This housing carries a gripper's spindle and belt drive. Heights start at its lower joint face, positions at the spindle axis.
- Column below: 30 mm square, seat 19.8 x 1 deep, M2.5 threads at (±11, ±11).
- Bearing 12 x 21 x 5, underside at 3, thrust 160 N down and 100 N up; 17 mm ring nut below it. Clamp: 23.8 disc, ears of radius 2.3, M1.6 screws at (±11.2, ±5.2).
- Motor plate: 30 square, 4.5 thick, top at 6.5, centre x −30.6, adjustable ±0.6 from outside by an M2 screw. It hangs on 3 x 3 shoulders at (±7.4, ±10.3) from its centre, with spring washers pressed to 0.7.
- Motor pulley: 16 teeth, hub 13 across. Spindle pulley: 32 teeth, flange 20.8 across. GT2 belt at heights 9.5 to 15.5.
- Cover at 16, x −50 to 15, 30 wide: M2 at (−46.6, ±11), (−18.5, 0), (6.3, ±12.4); 2 mm dowels at (−5.5, ±12.8).
- 600 yearly, indoors.

The bearing seat, belt floor and cover dowels must agree, so I mill and bore them from above in one clamping, in 6061-T6. The 21 mm seat is 4.85 deep: the bearing stands 0.15 proud and the clamp presses on it, not on the case. An 18 mm hole clears the ring nut and leaves a 1.5 mm shoulder for thrust.

The floor over the motor plate is 2.3 thick. With a spring washer pressed to 0.7 that makes up the 3 mm shoulder, so the plate stays sprung but can slide. Slots 3.1 wide give the ±0.6 travel, and a 16 mm hole still clears the pulley hub by 0.9 at either end. The adjusting screw bears in a 2.7 mm lip at the case's end.

A 5.5 mm post inside the belt loop takes the middle cover screw. A 19.75 mm spigot centres the case on the column.

CAD program (CadQuery, mm):

```python
"""Lower case."""

from math import radians, tan
import cadquery as cq

PITCH = {1.6: 0.35, 2: 0.4, 2.5: 0.45, 3: 0.5, 5: 0.8, 6: 1, 8: 1}
CLEAR = {1.6: 1.8, 2: 2.2, 2.5: 2.7}
COUNTERBORE = {1.6: 3.3, 2: 4.1, 2.5: 4.8}
COUNTERSINK = {1.6: 3.5, 2: 4.4, 2.5: 5.5}
LEAD_IN = 0.3
SEAM = 0.2
CLAMP_GAP = 0.15  # a clamped bearing stands this far out of its seat
DOWEL_D = 2
DOWEL_L = 6
MOTOR_L = 51
CAP_H = 16.5
FRAME_W = 30
FRAME_CORNER = 1.3
GRIP_PLATE_H = 5
COLUMN_H = 33
LOWER_H = 16
TURN_PLATE_H = 4.5
GRIP_PLATE_Z = CAP_H + MOTOR_L
COLUMN_Z = GRIP_PLATE_Z + GRIP_PLATE_H
LOWER_Z = COLUMN_Z + COLUMN_H
SPIGOT_D = 19.75
SPIGOT_BORE = 18
SPIGOT_H = 0.8
CASE_L, LIP_W, LIP_Z, RECESS_H = 65, 2.7, 1, 6.5
CASE_END = FRAME_W / 2 - CASE_L
CASE_BOLT = 11
CASE_BOLT_SEAT = 6.4
CENTRES = 30.6
TURN_BOLT_X, TURN_BOLT_Y, TENSION_TRAVEL, TENSION_SLOT_W = 7.4, 10.3, 1.2, 3.1
SHOULDER_L = 3
SLOT_WASHER_GAP = 0.7
BELT_ROOM_X, BELT_ROOM_W, BELT_ROOM_R, BELT_FLOOR = (-42.4, -8), 27.8, 2.5, RECESS_H + SHOULDER_L - SLOT_WASHER_GAP
PULLEY_ROOM_D, PULLEY_WAY_W, PULLEY_HOLE_D = 24.2, 22, 16  # the belt, 1.4 over its teeth, passes round the pulley's flange
POST_AT, POST_D = (-18.5, 0), 5.5
COVER_BOLTS = [(-46.6, -11), (-46.6, 11), POST_AT, (6.3, -12.4), (6.3, 12.4)]
COVER_BOLT_DEPTH = 5
CASE_DOWELS = [(-5.5, -12.8), (-5.5, 12.8)]
SPINDLE_BEARING = (12, 21, 5)
RING_NUT_H = 3
PULLEY_Z = LOWER_Z + RING_NUT_H + SPINDLE_BEARING[2]
CLAMP_BOLT_X = 11.2
CLAMP_BOLT_Y = 5.2
CLAMP_EAR_R = 2.3
CLAMP_EAR_PLAY = 0.2
CLAMP_BOLT_DEPTH = 4.4
CLAMP_FLOOR = PULLEY_Z - LOWER_Z - CLAMP_GAP


def corners(x, y, centre=0):
    return [(centre + i * x, j * y) for i, j in ((1, 1), (-1, 1), (-1, -1), (1, -1))]


CASE_BOLTS = corners(CASE_BOLT, CASE_BOLT)
TURN_BOLTS = corners(TURN_BOLT_X, TURN_BOLT_Y, -CENTRES)
CLAMP_BOLTS = corners(CLAMP_BOLT_X, CLAMP_BOLT_Y)


def level(z, x=0):
    """A workplane that looks up."""
    return cq.Workplane("XY", origin=(x, 0, z))


def turned(points):
    """A solid of revolution about Z from (radius, height) points."""
    return cq.Workplane("XZ").polyline(points).close().revolve(360, (0, 0), (0, 1))


def bore(d, depth, lead):
    """A flat-bottomed bore with a lead-in."""
    r = d / 2
    return turned([(0, 0), (r + lead, 0), (r, -lead), (r, -depth), (0, -depth)])


def drilled(d, depth, drill, drill_depth):
    """A blind hole, d across to its depth, that ends in the drill's point."""
    point = drill / 2 / tan(radians(70))
    return turned([
        (0, 0),
        (d / 2, 0),
        (d / 2, -depth),
        (drill / 2, -depth),
        (drill / 2, -drill_depth),
        (0, -drill_depth - point),
    ])


def tapped(d, depth):
    return drilled(d, depth, d - PITCH[d], depth + 2 * PITCH[d])


def reamed(d, depth):
    return drilled(d, depth, d - 0.2, depth + 0.6)


def cut_at(part, tool, z, points):
    for x, y in points:
        part = part.cut(tool.translate((x, y, z)))
    return part


def chamfered(length, width, height, corner, x=0):
    return level(0, x).rect(length, width).extrude(height).edges("|Z").chamfer(corner)


def motor_recess():
    """Under the lower case, between the lip and the column's outline."""
    return (
        level(0, CASE_END + LIP_W)
        .box(
            -CASE_END - LIP_W - FRAME_W / 2 + FRAME_CORNER,
            2 * FRAME_W,
            RECESS_H,
            centered=(False, True, False),
        )
        .cut(chamfered(FRAME_W, FRAME_W, RECESS_H, FRAME_CORNER))
    )


def belt_room():
    left, right = BELT_ROOM_X
    return (
        level(BELT_FLOOR, (left + right) / 2)
        .rect(right - left, BELT_ROOM_W)
        .extrude(LOWER_H)
        .edges("|Z")
        .fillet(BELT_ROOM_R)
        .union(level(BELT_FLOOR, right).slot2D(-2 * right + PULLEY_WAY_W, PULLEY_WAY_W).extrude(LOWER_H))
        .cut(level(BELT_FLOOR).pushPoints([POST_AT]).circle(POST_D / 2).extrude(LOWER_H))
    )


def clamp_room(across, ear):
    """A disc with four ears."""
    return (
        level(CLAMP_FLOOR)
        .circle(across / 2)
        .extrude(LOWER_H)
        .pushPoints(CLAMP_BOLTS)
        .circle(ear)
        .extrude(LOWER_H)
    )


case = (
    chamfered(CASE_L, FRAME_W, LOWER_H, FRAME_CORNER, CASE_END + CASE_L / 2)
    .faces(">Z")
    .edges()
    .chamfer(SEAM)
    .cut(motor_recess())
    .cut(level(0, CASE_END).box(4 * LIP_W, FRAME_W, LIP_Z, centered=(True, True, False)))
)

spigot = level(-SPIGOT_H).circle(SPIGOT_D / 2).extrude(SPIGOT_H).faces("<Z").edges().chamfer(LEAD_IN)
case = (
    case.union(spigot)
    .cut(belt_room())
    .cut(level(-SPIGOT_H).circle(SPIGOT_BORE / 2).extrude(SPIGOT_H + LOWER_H))
    .cut(clamp_room(PULLEY_ROOM_D, CLAMP_EAR_R + CLAMP_EAR_PLAY))
)

# H7 seat of the 6801 that locates the spindle both ways
case = cut_at(case, bore(SPINDLE_BEARING[1], SPINDLE_BEARING[2] - CLAMP_GAP, LEAD_IN), CLAMP_FLOOR, [(0, 0)])
case = cut_at(case, tapped(1.6, CLAMP_BOLT_DEPTH), CLAMP_FLOOR, CLAMP_BOLTS)

# the turn motor hangs on sprung shoulder screws in slots, so that the screw in the lip tensions the belt with the case shut
case = case.cut(
    level(RECESS_H)
    .pushPoints([(-CENTRES, 0)])
    .circle(PULLEY_HOLE_D / 2)
    .extrude(BELT_FLOOR - RECESS_H)
    .pushPoints(TURN_BOLTS)
    .slot2D(TENSION_TRAVEL + TENSION_SLOT_W, TENSION_SLOT_W)
    .extrude(BELT_FLOOR - RECESS_H)
)
lip_face = cq.Plane(
    origin=(CASE_END, 0, RECESS_H - TURN_PLATE_H / 2), xDir=(0, -1, 0), normal=(-1, 0, 0)
)
case = (
    case.copyWorkplane(cq.Workplane(lip_face))
    .pushPoints([(0, 0)])
    .cskHole(CLEAR[2], COUNTERSINK[2], 90, depth=LIP_W)
)

case = (
    case.copyWorkplane(level(LOWER_H))
    .pushPoints(CASE_BOLTS)
    .cboreHole(CLEAR[2.5], COUNTERBORE[2.5], LOWER_H - CASE_BOLT_SEAT, depth=LOWER_H)
)
case = cut_at(case, tapped(2, COVER_BOLT_DEPTH), LOWER_H, COVER_BOLTS)
case = cut_at(case, reamed(DOWEL_D, DOWEL_L / 2), LOWER_H, CASE_DOWELS)

result = case
```
